- Coarse first stage inside a pool cleaner's filter basket. It keeps leaves off the fine panels and lifts out by hand.
- Datum: top face of the outer basket's collar, on the basket's upright axis.
- Collar: 192.4 x 120.2 mm outside, 188 x 116 mm inside.
- Two pivot pins reach in through the collar's long sides to 56.4 mm from the middle, 8 mm down.
- A lid closes 2.8 mm above the datum.
- The outer basket's floor lies 192.9 mm down. A lip there leaves 187 x 97 mm. A soft inlet valve, up to 159 mm long and 52 mm wide at its foot, rises from the floor.
- Fine panels stand round the cage. Their inner faces are 192 mm apart lengthways; across, they are 102 mm apart at the foot and 119 mm at the top.
- Screen: a 70 micron polyester sleeve, 0.3 mm thick.
- 1 kg of wet debris gathers inside it and rests on the outer basket's floor, which unclips for emptying. Water flows outward, at up to 0.05 bar if the screen clogs.
- 40,000 a year.

Outward flow decides where the screen goes: on the inner face, so that water presses it against the bars. Polypropylene is moulded over the sleeve, and four slides form the windows.

- A 2.5 mm flange, 193 x 120.8 mm, rests on the collar and leaves 0.3 mm under the lid.
- The cage tapers from 185 x 113 mm at the top to 166 x 91 mm at the foot. It drops in easily, draws from the mould and passes the pivot pins by about 0.4 mm.
- Walls are 1.8 mm thick. Two rows of windows, none wider than about 35 mm, limit the screen's free span.
- The long sides can't hold 0.05 bar alone. An upright bar between windows is 3.5 x 1.8 mm and 160 mm long, and carries 36 mm of screen: 0.18 N/mm. Even with its ends held fast it would see 0.18 x 160² / 12 = 384 N mm, or about 200 MPa, and polypropylene yields near 30 MPa. So the bars bow out about 5 mm and lean on the fine panels. That bend strains them by only 0.6%, but a trial with a blocked screen must show that the panels bear the load.
- The short sides can't hold it either. Their upright bar is 2.7 x 1.8 mm and carries nearly 40 mm of screen: 0.2 N/mm. Even if the cross bar held it at mid-height, it would see 0.2 x 80² / 12 = 107 N mm, or about 73 MPa. The panels stand 8 mm off there, too far for a cross bar only 72 mm long to bend safely. Before the part is made, both bars must be 6 mm wide and 3.5 mm deep, thickened outward; they still pass the collar. The upright then sees 9 MPa, and the cross bar, even with its ends free to turn, 0.2 x 80 x 72 / 4 = 288 N mm, or 24 MPa.
- The bottom is open, so the cage drops over the inlet valve. Lifted out, it leaves the debris on the outer basket's floor.
- The lower edge ends 1 mm above the floor. A slot of 3.4 mm would let through a thin leaf lying flat, which should be kept off the fine panels. The 1 mm is left for tolerances, and is too low for most stems and folds; a trial with wet leaves must show that it is enough. Small debris can still pass there and is left to the fine panels.

The part in build123d (millimetres). The model doesn't yet have the short sides' thicker bars:

```python
"""Inner basket. Moulded over its mesh; it hangs on the outer basket's collar, whose top face is at z = 225.5 here. z points up."""

import math
from build123d import *

DRAFT = 0.6  # degrees, on the windows' sides
BASKET_X = 105
FRAME_LOW = 35
COLLAR_TOP = 225.5
BASKET_TOP = 228
PANEL_T = 9
BAIL_Y = 61
Z = Vector(0, 0, 1)
PLANES = {"x": (Plane.YZ, 1), "y": (Plane.XZ, -1), "z": (Plane.XY, 1)}


def rect(u0, u1, v0, v1, r=0):
    return [(u0, v0, r), (u1, v0, r), (u1, v1, r), (u0, v1, r)]


def oblong(width, height, r=0, centre=(0, 0)):
    return rect(centre[0] - width / 2, centre[0] + width / 2, centre[1] - height / 2, centre[1] + height / 2, r)


def sketch(points, inset=0, plane=Plane.XY):
    """A face through corners (u, v) or (u, v, radius), drawn in by inset all round."""
    if sum(a[0] * b[1] - a[1] * b[0] for a, b in zip(points, points[1:] + points[:1])) < 0:
        points = points[::-1]
    corners, bends = [Vector(p[0], p[1]) for p in points], []
    for k, corner in enumerate(corners):
        come, go = (corner - corners[k - 1]).normalized(), (corners[(k + 1) % len(corners)] - corner).normalized()
        turn = math.atan2(come.cross(go).Z, come.dot(go))
        corner += Z.cross(come + go) * (inset / (1 + come.dot(go)))
        radius = max(points[k][2] - inset * math.copysign(1, turn), 0.5) if points[k][2:] and points[k][2] else 0
        reach = radius * math.tan(abs(turn) / 2)
        bends.append((corner - come * reach, corner + (go - come).normalized() * radius * (1 / math.cos(turn / 2) - 1) if radius else None, corner + go * reach))
    edges = []
    for bend, following in zip(bends, bends[1:] + bends[:1]):
        if bend[1] is not None:
            edges.append(Edge.make_three_point_arc(*bend))
        if (following[0] - bend[2]).length > 1e-5:
            edges.append(Edge.make_line(bend[2], following[0]))
    return Face(Wire(edges)).moved(plane.location)


def along(axis, solid, start, end):
    plane, way = PLANES[axis]
    return (solid if (end - start) * way > 0 else solid.mirror(Plane.XY)).moved(plane.offset(start * way).location)


def prism(axis, points, start, end, draft=DRAFT, inset=0):
    """An outline drawn at start, which narrows by the draft toward end. Outlines are (y, z) along x, (x, z) along y, (x, y) along z."""
    face, run = sketch(points, inset), Z * abs(end - start)
    return along(axis, Solid.extrude_taper(face, run, draft) if draft else Solid.extrude(face, run), start, end)


def cage(inset, past=0.0):
    rows = [(FRAME_LOW - 1.4 - past, 82.9, 45.4), (BASKET_TOP + past, 92.5, 56.5)]  # the foot ends 1 above the outer basket's floor, to keep leaves in
    return Solid.make_loft([sketch(oblong(2 * x, 2 * y, 6), inset, Plane.XY.offset(z)).outer_wire() for z, x, y in rows], ruled=True)


def cage_windows(axis, side):
    rows, columns = ((48, 126), (131, 208)), ((-72, -38), (-35, -3), (3, 35), (38, 72)) if axis == "y" else ((-36, -1.5), (1.5, 36))
    return [prism(axis, rect(*across, *high, 2), side * 110, side * 40 if axis == "y" else side * 78, inset=-0.4) - cage(1.8) for high in rows for across in columns]


with BuildPart() as basket:
    add(cage(0))
    extrude(sketch(oblong(2 * (BASKET_X - PANEL_T + 0.5), 2 * (BAIL_Y - 0.6), 3), plane=Plane.XY.offset(COLLAR_TOP)), BASKET_TOP - COLLAR_TOP)
    add(cage(1.8), mode=Mode.SUBTRACT)
    add([w for axis in "xy" for side in (1, -1) for w in cage_windows(axis, side)], mode=Mode.SUBTRACT)

result = basket.part
```
